This cover is the top and both sides of a robot's lamp deck, and someone may kneel on it with 800 N. From the deck's centre and the tray's underside, the tray's sides are at y ±263 with M5 threads at x 0, ±392, z 26; supports meet the top at z 171, y ±68 to ±212, x 0, ±150, ±300; lamp troughs shine out from x -370 to 370, z 66 to 162; end panels lean from x ±454 at z 89 to ±444 at z 173, with side screws at x ±427, z 67. It is lowered over a standing lamp frame 120 wide and 732 long, with light strips 19 wide out to x ±369; two handles, each pulled with 300 N, pass the top as 20 mm tubes at x ±392, y ±198, leaning 28 degrees outwards, with bracket screws at x ±429 and the brackets spot welded under the top on both sides of each tube; wire stays hook into M4 eye bolts at x ±405, y ±92; a lamp channel then closes the top opening, and its rubber lips reach y ±62.8 to seal on the long edges. Damp air; 50 a year.

One sheet does it: 2 mm S235, laser cut, folded along four lines, and powder coated once the handle brackets are welded on. The stress under a knee is highest at the edge of the top opening, estimated at 205 MPa and still to be tested. That is inside S235's 235 MPa, but beyond the 190 or so of 5052 aluminium.

- **Section:** 530 mm wide below and 466 mm on top. The sides lean in above z 89, so the trough lamps also shine upwards.
- **Top opening:** 735 x 124 mm, 2 mm clear of the lamp frame on each long side. Its long edges squeeze the lamp channel's lips by 0.8 mm. A 744 x 36 mm notch lets the cover lift off past the light strips.
- **Side windows:** 740 mm long, as the troughs are.
- **Handle slots:** 26 x 22 mm. A 20 mm tube at 28 degrees takes up 24 mm of that length.
- **Stay holes:** 5.4 mm, for M4 self-clinching nuts pressed in from below, which take the eye bolts.
- **Ends:** the slopes are cut back by 10 mm to follow the end panels, and slots at x ±427 open the way to their side screws.

The model, in build123d:

```python
"""Deck cover."""

from build123d import *

THIN = 1
SKIN = 1.5
SHEET = 2
FRAME = 3
BEND_R = {THIN: 1, SKIN: 1.5, SHEET: 2, FRAME: 4}  # inside bend radius for each thickness
CLEAR = {3: 3.4, 4: 4.8, 5: 5.8, 6: 7, 8: 9}  # clearance holes, ISO 273; coarse from M4 to M6, for folded and welded work
CLINCH = {3: (4.2, 6.3, 1.5), 4: (5.4, 7.9, 2), 5: (6.4, 8.7, 2), 6: (8.7, 11, 4)}  # self-clinching nuts: shank, body, height
LEAD_IN = 0.5
DECK_X, DECK_TOP_X, DECK_Y, DECK_TOP_Y = 454, 444, 265, 233
DECK_LOW, DECK_CREASE, DECK_H = 11, 89, 173
DECK_SIDE = [(DECK_Y, DECK_LOW), (DECK_Y, DECK_CREASE), (DECK_TOP_Y, DECK_H)]
DECK_SCREW_X, DECK_SCREW_Z, DECK_SLOT, DECK_SLOT_SIZE = (-392, 0, 392), 26, (427, 67), (26, 12)
TROUGH_X, TROUGH_LOW, TROUGH_TOP = 370, 66, 162
HANDLE_X = 392
HANDLE_Y = 198
HANDLE_HOLE = (26, 22)
BRACKET_SCREW_X = 429
STAY_FOOT = (405, 92)
TOWER_X = 368
OPENING_Y = 62
LIGHT_NOTCH = (372, 36)  # the cover lifts off past the post lights
UP = (0, 0, 1)
BACK = (-1, 0, 0)
LEFT = (0, 1, 0)
FRONT = Plane.XZ  # sketches in x and z; extrusions run to -y
SIGNS = (1, -1)


def at(x, y, z, way=UP, x_dir=None):
    """A place whose z axis looks along way: for a screw, the way that its head faces."""
    return Location(Plane((x, y, z), x_dir=x_dir, z_dir=way))


def spread(copies, places):
    return [copy * place for copy in copies for place in places]


def holes(places, d, reach=8):
    """Holes that run this far to both sides of each place."""
    with Locations(*places):
        Cylinder(d / 2, 2 * reach, mode=Mode.SUBTRACT)


def inset(points, t):
    """The line that runs t to the left of a line."""
    points = [Vector(p) for p in points]
    left = [Vector(a.Y - b.Y, b.X - a.X).normalized() for a, b in zip(points, points[1:])]
    moved = [p + (a + b) * (t / (1 + a.dot(b))) for p, a, b in zip(points, left[:1] + left, left + left[-1:])]
    return [(p.X, p.Y) for p in moved]


def bent(points, t):
    """Section of a folded sheet: the points run along one face, and the metal lies to their left."""
    back = inset(points, t)
    with BuildSketch() as section:
        Polygon(*points, *back[::-1], align=None)
        for k in range(1, len(points) - 1):
            a, b, c = (Vector(p) for p in points[k - 1:k + 2])
            inner, outer = (back[k], points[k]) if (b - a).cross(c - b).Z > 0 else (points[k], back[k])
            for corner, radius in ((inner, BEND_R[t]), (outer, BEND_R[t] + t)):
                fillet(section.vertices().sort_by_distance((*corner, 0))[0], radius)
    return section.sketch


def fold(plane, points, t, half):
    """A folded sheet that runs half to each side of the plane of its section."""
    extrude(plane * bent(points, t), amount=half, both=True)


def mirrored(points):
    """Half an outline, and its other half across the second axis."""
    return [*points, *[(-u, v) for u, v in points[::-1]]]


def side_slope(a, b):
    """Plane of a side's sloping face from a up to b (y, z): y runs up the slope, z outward. And the slope's length."""
    run = Vector(0, b[0] - a[0], b[1] - a[1])
    return Plane((0, *a), x_dir=BACK, z_dir=(0, run.Z, -run.Y)), run.length


def trim_slope(plane, length, low, high, deep, sides=SIGNS, start=2):
    """Cuts a sloping face back from the half width low to high, square to the sheet."""
    with BuildSketch(plane.offset(1)) as offcut:
        for s in sides:
            Polygon((s * low, start), (s * high, length - 3), (s * high, length + deep), (s * (low + 5), length + deep), (s * (low + 5), start), align=None)
    extrude(offcut.sketch, amount=deep, dir=-plane.z_dir, mode=Mode.SUBTRACT)


BOTH = [Location(), Rot(0, 0, 180)]  # the far side or the front end, and the other one
DECK_SCREWS = [at(x, DECK_Y, DECK_SCREW_Z, LEFT) for x in DECK_SCREW_X]
BRACKET_SCREWS = [at(BRACKET_SCREW_X, s * HANDLE_Y, DECK_H) for s in SIGNS]
DECK_EYES = [at(STAY_FOOT[0], s * STAY_FOOT[1], DECK_H, UP, LEFT) for s in SIGNS]

slope, length = side_slope(*DECK_SIDE[1:])
top = length * (TROUGH_TOP - DECK_CREASE) / (DECK_H - DECK_CREASE)
window = [(DECK_Y + 5, TROUGH_LOW), *[tuple(slope.from_local_coords((0, top, out)))[1:] for out in (5, -10)], (DECK_Y - 10, TROUGH_LOW)]
window.insert(1, (DECK_Y + 5, DECK_CREASE + 5))
with BuildPart() as cover:
    fold(Plane.YZ, mirrored(DECK_SIDE), SHEET, DECK_X - LEAD_IN)
    for side in BOTH:
        trim_slope(Plane(side * slope.location), length, DECK_X - LEAD_IN, DECK_TOP_X - LEAD_IN, DECK_Y + 20, start=3)
    with BuildSketch(Plane.YZ):
        Polygon(*window, align=None)
        mirror(about=Plane.YZ)
    extrude(amount=TROUGH_X, both=True, mode=Mode.SUBTRACT)
    with BuildSketch(Plane.XY.offset(DECK_H)):
        RectangleRounded(2 * TOWER_X - 1, 2 * OPENING_Y, 2)
        RectangleRounded(2 * LIGHT_NOTCH[0], LIGHT_NOTCH[1], 2)
        with GridLocations(2 * HANDLE_X - 1, 2 * HANDLE_Y, 2, 2):
            SlotOverall(*HANDLE_HOLE)
    extrude(amount=-SHEET, mode=Mode.SUBTRACT)
    with BuildSketch(FRONT):
        with Locations(*[(e * DECK_SLOT[0], DECK_SLOT[1]) for e in SIGNS]):
            SlotOverall(*DECK_SLOT_SIZE)
    extrude(amount=DECK_Y, both=True, mode=Mode.SUBTRACT)
    holes(spread(BOTH, DECK_SCREWS + BRACKET_SCREWS), CLEAR[5])
    holes(spread(BOTH, DECK_EYES), CLINCH[4][0])

result = cover.part
```
